Between the frame and the bottom cover of a small servo, a sleeve forms the outer wall and carries heat away from a 17 mm motor that loses 3.2 W at its rated torque, in intermittent duty. Taking the bottom cover's seating face as zero and the case's centre as origin, the frame seats at +12.9 mm; both neighbours enter with plinths of 39.0 x 18.7 mm, 1.0 high below and 0.35 high above, and the outer rims of the bottom and top covers lie at −1.0 and +13.4. The motor stands at (9.9, 0), frame legs reach y ±8.75, four 1.8 mm clamp screws run through at (±17.6, ±7.45), a grommet 6.0 wide and 3.0 high leaves the −x end with its centre at −0.1, and the whole must pass a 41 x 20.5 mm chassis opening, 50,000 times a year.

Heat calls for metal, and nearly everything here runs straight from end to end. I extrude 6063-T6 at 40.5 x 20.2 mm, saw it and anodise it. The 1.1 mm wall leaves 0.5 mm at each side of the motor, to be filled with heat paste.

Each corner has a 2.2 mm port that guides its screw and takes clamp load beside it, which spares the thin walls. A 1.4 mm slit joins the port to the main bore. The die's core can then form both in one piece, without a separate slender mandrel for each port.

Milled rebates of 39.3 x 19.0 mm give the plinths 0.15 mm a side and leave a 0.6 mm rim. They are 0.9 mm deep below and 0.4 mm above, so the neighbours bear on the ledges and ports while 0.1 mm seams stay open at the rims. The grommet's notch is open at the lower edge, so the grommet slides in with its lead already threaded.

CAD program (build123d, mm):

```python
"""Sleeve. Heights are from the underside of the case, 3.0 mm below the bottom cover's seating face."""

from math import atan2, degrees
from build123d import *

case_l, case_w, case_r = 40.5, 20.2, 0.5
sleeve_z, sleeve_top_z = 2.1, 16.3
sleeve_wall, lower_ledge_z = 1.1, 3.0
port_d, port_wall, port_slit = 2.2, 1.0, 1.4  # a screw port runs up each corner of the sleeve
rim_wall, rim_r = 0.6, 1.6
screw_pitch = (35.2, 14.9)
deck_z = 17.4
deck_t = 1.5
grommet_w, grommet_h, lead_z = 6.0, 3.0, 2.9  # low, so that the servo tilts into a chassis opening of 41 x 20.5


def heading(a, b):
    return degrees(atan2(b[1] - a[1], b[0] - a[0]))


def level(z):
    return Plane.XY.offset(z)


ledge_z = deck_z - deck_t
screws_at = [(sx * screw_pitch[0] / 2, sy * screw_pitch[1] / 2) for sx in (-1, 1) for sy in (-1, 1)]


def corner_posts(radius):
    """A round post about each case screw, run out into its corner of the case."""
    with BuildSketch(mode=Mode.PRIVATE) as posts:
        with GridLocations(screw_pitch[0] + 2 * radius, screw_pitch[1] + 2 * radius, 2, 2):
            RectangleRounded(4 * radius, 4 * radius, radius)
    return posts.sketch


def sleeve_section():
    """The extrusion. Its screw ports guide the case screws and bear their clamp."""
    with BuildSketch(mode=Mode.PRIVATE) as bore:
        Rectangle(case_l - 2 * sleeve_wall, case_w - 2 * sleeve_wall)
        add(corner_posts(port_d / 2 + port_wall), mode=Mode.SUBTRACT)
        fillet([v for v in bore.vertices() if abs(v.X) > case_l / 2 - sleeve_wall - 0.01 or abs(v.Y) > case_w / 2 - sleeve_wall - 0.01], 0.4)
        for x, y in screws_at:
            with Locations((x, y)):
                Circle(port_d / 2)
            with Locations(Location((x, y), heading((x / abs(x), y / abs(y)), (0, 0)))):
                Rectangle(port_d + port_wall, port_slit, align=(Align.MIN, Align.CENTER))
    with BuildSketch(mode=Mode.PRIVATE) as section:
        RectangleRounded(case_l, case_w, case_r)
        add(bore.sketch, mode=Mode.SUBTRACT)
    return section.sketch


with BuildPart() as sleeve:
    with BuildSketch(level(sleeve_z)):
        add(sleeve_section())
    extrude(amount=sleeve_top_z - sleeve_z)
    for z, way in ((ledge_z, 1), (lower_ledge_z, -1)):  # rebates for the deck and the bottom cover
        with BuildSketch(level(z)):
            RectangleRounded(case_l - 2 * rim_wall, case_w - 2 * rim_wall, rim_r)
        extrude(amount=way * deck_t, mode=Mode.SUBTRACT)
    with Locations((-case_l / 2, 0, lead_z)):  # notch for the grommet
        Box(4 * sleeve_wall, grommet_w, grommet_h, mode=Mode.SUBTRACT)

result = sleeve.part
```
